- The cloth in a pool robot's flat filter; the water passes up through it, and sand of 0.2 mm must stay below.
- It is held in a polypropylene frame that is moulded round its edges. Datum: centre of the frame's underside.
- Frame window: half length 140.5 mm, half width 128.5 mm, corner radius 49.5 mm, with slightly bowed sides. Ribs cross it on a grid of about 50 mm.
- At the middle of the long sides, a sealing lip grows from the frame's underside 132.4 mm from the centre. The cloth must not run under its root.
- In the middle, a solid ring reaches from 61 to 80 mm diameter.
- Flow: 2.1 l/s. Rinsed with a hose after each run.
- Chlorinated water, 4 to 35 °C; 60,000 a year.

Openings of 180 µm hold back 0.2 mm sand with a little to spare. Polyester monofilament doesn't swell in water and stands hosing. At 0.3 mm the cloth is thin enough to lie flat in the mould, and the ribs carry it every 50 mm or so.

Its outline follows the window 3.5 mm further out, to 144 mm half length and 132 mm half width. That gives the plastic a band to grip all round, and stops just short of the lip's root at the sides. The centre hole is 70 mm across. It buries 5 mm of cloth in the ring and leaves 4.5 mm of solid plastic round the ring's bore, so no threads show there.

A steel-rule die cuts outline and hole in one stroke from the roll, so the hole is always true to the edge.

The part in CadQuery (millimetres):

```python
"""Filter mesh."""

import math
import cadquery as cq

END_RADIUS, SIDE_RADIUS = 480, 2000
DOME_PLAN = (159, 147, 68)
MESH_THICK = 0.3
MESH_INSET = 15
MESH_HOLE = 70


def outline(plan, grow=0):
    """The body's outline: bowed ends and sides, joined by round corners."""
    a, b, r = plan
    end, side = cq.Vector(a - END_RADIUS, 0), cq.Vector(0, b - SIDE_RADIUS)
    apart = (side - end).Length
    along = ((END_RADIUS - r) ** 2 - (SIDE_RADIUS - r) ** 2 + apart**2) / (2 * apart)
    way = (side - end).normalized()
    centre = end + way * along + cq.Vector(-way.y, way.x) * math.sqrt((END_RADIUS - r) ** 2 - along**2)
    u, v = (centre - end).normalized(), (centre - side).normalized()
    p, m, q = (centre + w * (r + grow) for w in (u, (u + v).normalized(), v))
    half = [(p.x, -p.y), (a + grow, 0), (p.x, p.y), (m.x, m.y), (q.x, q.y), (0, b + grow), (-q.x, q.y), (-m.x, m.y)]
    points = [(s * x, s * y) for s in (1, -1) for x, y in half]
    wire = cq.Workplane("XY").moveTo(*points[0])
    for k in range(0, 16, 2):
        wire = wire.threePointArc(points[k + 1], points[(k + 2) % 16])
    return wire.close()


mesh = (
    outline(DOME_PLAN, -MESH_INSET)
    .extrude(MESH_THICK)
    .faces(">Z")
    .workplane(origin=(0, 0, 0))
    .hole(MESH_HOLE)
)

result = mesh
```
